Four roof fans draw 1,200 m³/h through a cabinet. We need the floor of the chamber below them, so that they pull mainly through two heat sinks. x is from the cabinet's middle, y from its front, z from the supporting rails.

- It lies on two cross rails, at y = 215 to 235 and 410 to 430.
- Ducts from the heat sinks end just below it at x = ±235. Each is 314 mm wide inside, from y = 297 to 410. Each heat sink takes 80 Pa at 600 m³/h.
- Corner posts 60 mm square leave 880 mm between them. Uprights 40 mm square pass at x = ±460, y = 235. Between front and rear posts the space widens to 977 mm, between 25 mm wide strips beside the posts. From y = 85 to 350 it is 989 mm, between the side panels.
- A cross member lies at z = 63 above the front edge. Under it, a centre post 60 mm wide at x = 0 reaches back to y = 30. The rear cover is at y = 435.
- With the doors open, no finger may reach the fans from the front. Some air must still be drawn past circuit boards there.
- The fan cables need a 28 mm grommet at x = -13, y = 145.
- Air to 55 °C. 200 a year.

One sheet can be both the chamber's floor and its front wall, so I cut it by laser from 2 mm DC01 and fold it once. It is welded to its two rails and powder coated.

Two windows of 310 x 107.5 mm lie over the ducts. They are 2 to 3.5 mm smaller on each side, so the sheet covers the ducts' edges and little air slips past. The floor is 879 mm wide between the posts. Between front and rear posts it widens to 976 mm, with 41 mm notches for the uprights, because open strips there would let air bypass the heat sinks. As drawn, a gap of 6.5 mm still stays open at each side panel from y = 85 to 350, together 3,450 mm². The floor should widen to 988 mm there, which the laser can cut in the same sheet.

The front wall rises 62 mm and ends 1 mm under the cross member. It has 24 upright slots, 6 mm wide and 34 mm high, which pass air but no finger. Together they open 24 x 196 = 4,700 mm². The side gaps, and slits of 1 mm over the wall and at the rear cover, bring that to 9,900 mm². The windows open 66,600 mm², but the fins below them resist the air. At the heat sinks' 80 Pa, air passes slots and gaps at about 0.6 x √(2 x 80 / 1.1) = 7.2 m/s, which makes about 260 m³/h of the 1,200. The boards therefore get some flow, and most of it still goes through the heat sinks. A 28 mm hole takes the cable grommet.

The model, in CadQuery:

```python
"""Air baffle. The floor of the fans' plenum, open over the heat sinks. Its front wall keeps fingers from the fans, and draws air past the boards."""

import cadquery as cq


def grid(xs, ys):
    return [(x, y) for x in xs for y in ys]


def pair(apart, middle=0):
    return (middle - apart / 2, middle + apart / 2)


def row(count, pitch, middle=0):
    return [middle + (k - (count - 1) / 2) * pitch for k in range(count)]


def shifted(points, *origins):
    return [(x + u, y + v) for x, y in origins for u, v in points]


WIDTH = 1000
DEPTH = 435
TOP_Z = 1763
TUBE = 60
SPAN, SIDE_SPAN = WIDTH - 2 * TUBE, DEPTH - 2 * TUBE
HEAD_Z = TOP_Z - TUBE
SILL_D = 30
UPRIGHT, UPRIGHT_Y = 40, 235
UPRIGHT_X = (SPAN + UPRIGHT) / 2
RAIL_D = 20
BACK_RAIL_Y = 420
DUCT_RAIL_Z = 1600
DUCT_RAIL_H = 80
BAFFLE_Z, BAFFLE_T, BAFFLE_SLOTS, BAFFLE_SLOT_L = DUCT_RAIL_Z + DUCT_RAIL_H / 2, 2, row(12, 28), 34
RISER_X = -13
GROMMET_AT, GROMMET_HOLE = (RISER_X, 145), 28
STRIP_T = 6
SHEET = 1.5
SIDE_X = WIDTH / 2 - 4
STRIP_X = SIDE_X - SHEET - STRIP_T / 2
GRILLE_SLOT = 6
BAY_X = 235
CAN_H = 136
CAN_POST = 6
MODULE_H = 30.5
LINK_Z = CAN_H + CAN_POST
SINK_H = LINK_Z - MODULE_H
FINS = 79
FIN_PITCH = 4
FIN_T = 1
SINK_W = (FINS - 1) * FIN_PITCH + FIN_T

high = HEAD_Z - BAFFLE_Z - 1
front, back = SILL_D + 1, BACK_RAIL_Y - RAIL_D / 2
bend = 2 * BAFFLE_T  # outside radius of the fold

# Front wall and floor, folded from one sheet
baffle = (
    cq.Workplane("YZ")
    .moveTo(front, high)
    .lineTo(front, bend)
    .tangentArcPoint((front + bend, 0), relative=False)
    .lineTo(DEPTH - 1, 0)
    .lineTo(DEPTH - 1, BAFFLE_T)
    .lineTo(front + bend, BAFFLE_T)
    .tangentArcPoint((front + BAFFLE_T, bend), relative=False)
    .lineTo(front + BAFFLE_T, high)
    .close()
    .extrude((SPAN - 1) / 2, both=True)
)

# Floor between front and rear posts, notched around the uprights
wings = (
    cq.Workplane("XY", origin=(0, DEPTH / 2, 0))
    .rect(2 * STRIP_X - STRIP_T - 1, SIDE_SPAN - 1)
    .extrude(BAFFLE_T)
)
uprights = (
    cq.Workplane("XY")
    .pushPoints(grid(pair(2 * UPRIGHT_X), [UPRIGHT_Y]))
    .rect(UPRIGHT + 1, UPRIGHT + 1)
    .extrude(BAFFLE_T)
)

# Openings over the heat sinks
sinks = (
    cq.Workplane("XY", origin=(0, back - SINK_H / 2, 0))
    .pushPoints(grid(pair(2 * BAY_X), [0]))
    .rect(SINK_W - 3, SINK_H - 4)
    .extrude(BAFFLE_T)
    .edges("|Z")
    .fillet(5)
)

grommet = cq.Workplane("XY").pushPoints([GROMMET_AT]).circle(GROMMET_HOLE / 2).extrude(BAFFLE_T)

# Air slots in the front wall
slots = (
    cq.Workplane("XZ", origin=(0, front, 0))
    .pushPoints(shifted(grid(BAFFLE_SLOTS, [high / 2]), *grid(pair(2 * BAY_X), [0])))
    .slot2D(BAFFLE_SLOT_L, GRILLE_SLOT, 90)
    .extrude(-BAFFLE_T)
)

result = baffle.union(wings).cut(uprights).cut(sinks).cut(grommet).cut(slots)
```
